A rubber track with a 72 mm pitch is driven by this wheel, at up to 145 N m and 100 rpm, in soil and wet. The track's drive holes are 26 mm long and 16.7 wide, its body is 17 mm thick, and its pitch line lies 9.5 mm outside its inner face. Guide horns stand 46 mm apart on that face. The idler at the other end has a radius of 128 mm and the same axle height, and both runs should be level. The wheel sits on a steel hub with a 45 mm spigot, 16.3 mm long, against a 56 mm shoulder, and stays there for good. We need 60 a year.

Level runs need the idler's 128 mm radius. The pitch line is then at 137.5 mm, and 2π × 137.5 / 72 gives twelve teeth exactly.

At full torque the track pulls 145 / 0.1375 = 1,055 N. One tooth could take that at its tip: 17 N m on a root 24.4 mm wide and 12.7 thick is about 13 MPa. So wear and the rubber set the thickness, and a 12.7 mm plate gives the holes a broad face while leaving 2 mm on each side. The teeth taper from 24.4 mm to 12 over 16 mm, but as drawn they are too wide at the root. Round the wheel the track's inner face shortens, and its holes there with it, to 26 × 128 / 137.5 = 24.2 mm, so the roots jam by 0.2 mm, and a tooth coming in from the straight run rubs the hole's edge by up to 1 mm. Before the wheel is cut, the roots must be narrowed to 22 mm, with the 12 mm tips kept. That leaves 1.1 mm on each side round the wheel, and the root's stress is still only about 17 MPa.

The whole shape is flat, and I laser-cut it from S355. Six windows leave spokes 16 mm wide and take out weight, with 8 mm corners against cracks. The 45.3 mm bore slips over the spigot, which stands 3.6 mm proud for the weld.

CAD program (build123d, mm):

```python
"""Sprocket."""

from functools import cache
from build123d import *

FLANGE = 12.7
SPROCKET_TEETH = 12
WHEEL_R = 128
TOOTH_H = 16
HUB_D = 56
HUB_SPIGOT = 45
SPOKE = 16


def holes(points, d):
    with Locations(*[tuple(p[:2]) for p in points]):
        Circle(d / 2, mode=Mode.SUBTRACT)


@cache
def make_sprocket():
    with BuildSketch(mode=Mode.PRIVATE) as windows:
        Circle(WHEEL_R - SPOKE)
        Circle(HUB_D / 2 + SPOKE, mode=Mode.SUBTRACT)
        with PolarLocations(WHEEL_R / 2, SPROCKET_TEETH // 2):
            Rectangle(WHEEL_R, SPOKE, mode=Mode.SUBTRACT)
        fillet(windows.vertices(), 8)
    with BuildPart() as part:
        with BuildSketch():
            Circle(WHEEL_R)
            with PolarLocations(WHEEL_R, SPROCKET_TEETH):
                Polygon((-2, -13), (TOOTH_H, -6), (TOOTH_H, 6), (-2, 13), align=None)
            add(windows.sketch, mode=Mode.SUBTRACT)
            holes([(0, 0)], HUB_SPIGOT + 0.3)
        extrude(amount=FLANGE)
    return part.part


result = make_sprocket()
```
